Between the centre body and the folding joint of a spray drone's arm runs a fixed beam, 24,000 a year. Distances are from the drone's centre. The body holds it in an octagonal socket, 40.2 mm across its bearing faces, from 78.5 to 180 mm, with upright M4 bolts at 100 and 150. The joint's socket, of the same size, runs from 267 to 327.5 mm, with M3 screws at 282 and 313 entering from above, below and both sides. A rotor lifts with up to 210 N at 681 mm. Motor leads pass inside, beside the bolts, and need a 30 mm way; a rubber collar and a hose clip grip the outside. Rain and spray chemicals reach it.

Both sockets are octagonal, so I have an octagon extruded in 6063-T6, 39.9 mm across flats, which leaves 0.3 mm of play for the scatter of extrusion and mouldings. The worst bending is at the body's mouth: 210 N x 0.501 m = 105 N m. A plain 2 mm wall gives about 47,800 mm⁴, so the stress is at most 105,000 x 19.95 / 47,800 = 44 MPa, far below yield. Two millimetres is too little for an M3 thread, so four of the flats are thickened inside to 4.8 mm, which gives more than nine turns and, in an extrusion, costs some metal but no extra work. Between these pads 30.3 mm stays open for the leads. The tube is sawn to 249 mm, drilled 4.5 mm for the root bolts, tapped for eight M3 screws and anodised.

The model, in build123d:

```python
"""Inner tube, along x with z up. x runs outward from the folding joint's pivot, 339 mm from the drone's centre."""

import math
from build123d import *

PIVOT_R = 339
M4_CLEAR = 4.5
SOCKET_FLOOR_R = 78.5
ROOT_BOLT_R = (100, 150)
SOCKET_BORE_AF, TUBE_PLAY = 40.2, 0.3            # the play takes up the scatter of extrusion and moulding
TUBE_AF, TUBE_CORNER, TUBE_WALL = SOCKET_BORE_AF - TUBE_PLAY, 6, 2
TUBE_PAD, TUBE_PAD_W = 4.8, (11, 5)              # four flats are thickened for the hinge's screws
TUBE_END_X = -11.5
INNER_L = PIVOT_R + TUBE_END_X - SOCKET_FLOOR_R
SOCKET_SCREW_X = (-57, -26)
CUT = Mode.SUBTRACT
Y = Vector(0, 1, 0)
Z = Vector(0, 0, 1)


def tan(angle):
    return math.tan(math.radians(angle))


def polar(r, angle):
    return r * math.cos(math.radians(angle)), r * math.sin(math.radians(angle))


def octagon(across_flats):
    return [polar(across_flats / 2 / math.cos(math.pi / 8), 22.5 + 45 * k) for k in range(8)]


def rounded(points, radius):
    """A polygon with round corners."""
    face = Face(Wire.make_polygon([(*q, 0) for q in points]))
    return face.fillet_2d(radius, face.vertices())


def peg(at, way, d, length, draft=0):
    """A round boss, or the pin that forms a hole."""
    place = Plane(origin=at, z_dir=way)
    return Solid.make_cone(d / 2, d / 2 - length * tan(draft), length, place) if draft else Solid.make_cylinder(d / 2, length, place)


SOCKET_SCREWS = [(x, way) for x in SOCKET_SCREW_X for way in (Z, -Z, Y, -Y)]
ROOT_BOLT_X = [r - PIVOT_R for r in ROOT_BOLT_R]


def tube_section():
    """An octagon with round corners; its bore has a pad on every other flat."""
    flat, top, (foot, crown) = TUBE_AF / 2 - TUBE_WALL, TUBE_AF / 2 - TUBE_PAD, TUBE_PAD_W
    pad = [(flat, -foot / 2), (top, -crown / 2), (top, crown / 2), (flat, foot / 2)]
    with BuildSketch() as section:
        add(rounded(octagon(TUBE_AF), TUBE_CORNER))
        add(rounded(octagon(2 * flat), TUBE_CORNER - TUBE_WALL), mode=CUT)
        with PolarLocations(0, 4):
            Polygon(*reversed(pad), align=None)
    return section.face()


with BuildPart() as tube:
    with BuildSketch(Plane.YZ.offset(TUBE_END_X)):
        add(tube_section())
    extrude(amount=-INNER_L)
    add([peg((x, 0, -TUBE_AF), Z, M4_CLEAR, 2 * TUBE_AF) for x in ROOT_BOLT_X], mode=CUT)
    add([peg((x, 0, 0), way, 3, TUBE_AF) for x, way in SOCKET_SCREWS], mode=CUT)   # M3

result = tube.part
```
